A toy puppy's nose, in a colour of its own: children aged 3 and up must not be able to pull it off with 70 N. Datum is the neck axis at the collar's foot, x to the back and z up.

It lies on the rounded front of the snout, which is at about x −52 on the middle line at z 42; the snout's surface is in the shared shape file. At z 42 the snout has a round socket, 5.0 mm across, along x. Its floor is at x −45.5 and is 1.8 mm thick, with a clearance hole for a 2.3 × 8 tapping screw from behind. The nose may reach forward to x −65. It also meets the floor first in some falls from 850 mm. Order quantity is 100,000 a year.

One screw from behind is enough, and nothing shows in front. A 4.8 mm boss stands back from the nose into the snout's socket, where the screw reaches 6.2 mm deep and, without its point and the pilot's lead-in, bites about 4 mm. At 70 N the thread sees 70/29 = 2.4 MPa of shear and the boss 70/14 = 5 MPa of tension, both low for ABS. The pilot ends more than 2 mm behind the front surface, so the screw cannot break through.

The back follows the snout's curve with 0.05 mm of gap. This spreads a knock over the snout, and the curve keeps the nose from turning on its single screw.

It is injection moulded in its own colour, with no paint to chew off. The boss and the two nostrils, 2.6 mm across, all run along x, the way the mould opens. The boss is 8 mm long: at 7.5 mm its lower edge would stop up to 0.2 mm short of the nose's back, which would leave an undercut slit at its root. The front is a soft oval about 26 mm wide, ending at x −55, with a shallow crease below the middle.

The model, in build123d:

```python
"""Nose."""

import math
from bisect import bisect
from functools import cache
from build123d import *

WALL = 1.8
DRAFT = 1
LEAST_DRAFT = 0.8
SHUT_OFF = 3
SCREW_D = 2.3
SCREW_L = 8
PILOT_D = 1.8
BOSS_D = 4.8
SKULL = ((-27, -27, 27, 17.5, 58.5, 30, 1.7, 2.35), (-16, -35, 35, 12.5, 73, 33.5, 2, 2.4), (8, -39.5, 39.5, 5, 83, 38, 1.95, 2.8),
         (32, -32, 32, 12, 76, 41.5, 1.9, 2.45), (47, 0, 0, 42, 42, 42, 2, 2.15))
MUZZLE = ((-44.5, 0, 0, 38.5, 38.5, 38.5, 2, 2.5), (-41, -15, 15, 28.5, 52, 36.5, 2, 2.5), (-34, -23, 23, 23, 57.5, 32, 1.85, 2.5), SKULL[0])
NOSE = ((-55, 0, 0, 41, 41, 41, 2.4, 1.85), (-53, -8.5, 8.5, 35, 46, 42, 2.4, 1.85), (-48, -13, 13, 34.5, 48.5, 43.5, 2.4, 1.85), (-40, 0, 0, 43.5, 43.5, 43.5, 2.4, 1.85))
SNOUT_LEAN = 15
NOSE_SCREW, NOSE_BACK, NOSTRIL, NOSTRIL_D = (-45.5, 0, 42), -46.3, (3.8, 37), 2.6
NOSE_CREASE = (0.7, 0.35, 42)  # width, depth, upper end
SNOUT_PLANE = Plane(Rot(0, -SNOUT_LEAN, 0))
SIDES = (1, -1)


def smooth(knots, table, x):
    """The row at x, on smooth curves through the table's rows."""
    steps = [b - a for a, b in zip(knots, knots[1:])]
    k = min(max(bisect(knots, x) - 1, 0), len(steps) - 1)
    t, h, row = (x - knots[k]) / steps[k], steps[k], []
    for column in zip(*table):
        rates = [(b - a) / s for a, b, s in zip(column, column[1:], steps)]
        inner = [(p * v + q * u) / (u + v) for p, q, u, v in zip(rates, rates[1:], steps, steps[1:])]
        slopes = [2 * rates[0] - inner[0], *inner, 2 * rates[-1] - inner[-1]]
        row.append((1 - t) ** 2 * ((1 + 2 * t) * column[k] + t * h * slopes[k]) + t * t * ((3 - 2 * t) * column[k + 1] + (t - 1) * h * slopes[k + 1]))
    return row


def section_at(rows, x):
    """Middle, half width, widest line, heights above and below it, and fullness. Sizes run on as squares, so that a row of no size ends in a dome."""
    full = [r for r in rows if r[4] > r[3]]
    table = []
    for row in rows:
        _, y0, y1, z0, z1, mid, up, down = row
        near = min(full, key=lambda r: abs(r[0] - row[0]))
        table.append(((y0 + y1) / 2, (y1 - y0) ** 2 / 4, mid, (z1 - z0) ** 2, (near[4] - near[5]) / (near[4] - near[3]), up, down))
    y, width, mid, height, share, up, down = smooth([r[0] for r in rows], table, x)
    return y, math.sqrt(width), mid, math.sqrt(height) * share, math.sqrt(height) * (1 - share), up, down


def skin_point(x, section, angle):
    y, half, mid, above, below, up, down = section
    c, s = math.cos(angle), math.sin(angle)
    high, n = (above, up) if s > 0 else (below, down)
    r = (abs(c) ** n + abs(s) ** n) ** (-1 / n)
    return Vector(x, y + half * r * c, mid + high * r * s)


@cache
def skin_wires(rows, inset, count, around=20):
    domed = [r[4] == r[3] for r in (rows[0], rows[-1])]
    x0, x1 = rows[0][0] - 1.5 * (not domed[0]), rows[-1][0] + 1.5 * (not domed[1])
    a0, a1 = (0 if domed[0] else 1.1), math.pi - (0 if domed[1] else 1.1)
    b0, b1 = a0 + 0.08 * domed[0], a1 - 0.08 * domed[1]
    wires = []
    for k in range(count):
        turn = b0 + (b1 - b0) * k / (count - 1)
        xs = [x0 + (x1 - x0) * (math.cos(a0) - math.cos(turn + d)) / (math.cos(a0) - math.cos(a1)) for d in (0, -0.01, 0.01)]
        here, before, after = [(x, section_at(rows, x)) for x in xs]
        points = []
        for j in range(around):
            angle = 2 * math.pi * j / around - math.pi / 2
            along = skin_point(*after, angle) - skin_point(*before, angle)
            normal = (skin_point(*here, angle + 0.1) - skin_point(*here, angle - 0.1)).cross(along).normalized()
            points.append(skin_point(*here, angle) - normal * inset)
        if k in (0, count - 1):
            flat = sum(p.X for p in points) / around
            points = [Vector(flat, p.Y, p.Z) for p in points]
        wires.append(Wire([Edge.make_spline(points, periodic=True, parameters=list(range(around + 1)))]))
    return Solid.make_loft(wires)


def skin(rows, inset=0, at=Plane.XY, count=21):
    """The solid lofted through rows, or the one that lies inset inside it. An end that is no dome runs on a little, to be cut."""
    return skin_wires(rows, inset, count).moved(at.location)


def slope(degrees):
    return math.tan(math.radians(degrees))


def along_x(x, y=0, z=0, way=1):
    """A plane that looks along X; its own x is the product's y."""
    return Plane((x, y, z), (0, 1, 0), (way, 0, 0))


def rod(at, d, start, end, draft=0):
    """A round of diameter d at start, which widens by its draft toward end."""
    wide = d + 2 * abs(end - start) * slope(draft)
    low, high = (d, wide) if end > start else (wide, d)
    base = at.offset(min(start, end))
    return Solid.make_cone(low / 2, high / 2, abs(end - start), base) if draft else Solid.make_cylinder(d / 2, abs(end - start), base)


def block(at, size, start, end, draft=DRAFT, r=0):
    """A box with corner radius r, of the given size at start, which widens by its draft toward end."""
    with BuildPart() as part:
        for level, grown in ((start, 0), (end, abs(end - start) * slope(draft))):
            with BuildSketch(at.offset(level)):
                if r:
                    RectangleRounded(size[0] + 2 * grown, size[1] + 2 * grown, r + grown)
                else:
                    Rectangle(size[0] + 2 * grown, size[1] + 2 * grown)
        loft(ruled=True)
    return part.part


def turned(profile, at=Plane.XY):
    """A profile of (radius, height) revolved about the plane's axis."""
    with BuildPart() as part:
        with BuildSketch(Plane(at.origin, at.x_dir, -at.y_dir)):
            Polygon(*profile, align=None)
        revolve(axis=Axis(at.origin, at.z_dir))
    return part.part


def boss(at, length):
    return rod(at, BOSS_D, 0, -length, LEAST_DRAFT)


def pilot(at, grip=WALL):
    depth = SCREW_L - grip + 0.7
    taper = depth / 2 * slope(LEAST_DRAFT)
    return turned([(0, 0.1), (SCREW_D / 2 + 0.1, 0.1), (PILOT_D / 2 + taper, -0.3), (PILOT_D / 2 - taper, -depth), (0, -depth)], at)


def cut(*tools):
    add(list(tools), mode=Mode.SUBTRACT)


NOSE_SCREW_PLANE = along_x(*NOSE_SCREW)


def nose_bed():
    return skin(MUZZLE, -0.05, SNOUT_PLANE)


width, depth, top = NOSE_CREASE
with BuildPart() as crease:
    add(block(along_x(NOSE[0][0] - 1, 0, top - 5), (width, 10), 4, 0, SHUT_OFF, width / 2 - 0.05))
    cut(skin(NOSE, count=13).moved(Pos(depth, 0, 0)))
with BuildPart() as nose:
    add(skin(NOSE, count=13))
    split(bisect_by=along_x(NOSE_BACK), keep=Keep.BOTTOM)
    cut(nose_bed(), crease.part)
    add(boss(NOSE_SCREW_PLANE, 8))  # runs into the nose all round, so that no slit is left at its root
    cut(pilot(NOSE_SCREW_PLANE), *[rod(along_x(-60, s * NOSTRIL[0], NOSTRIL[1]), NOSTRIL_D, 0, 12) for s in SIDES])

result = nose.part
```
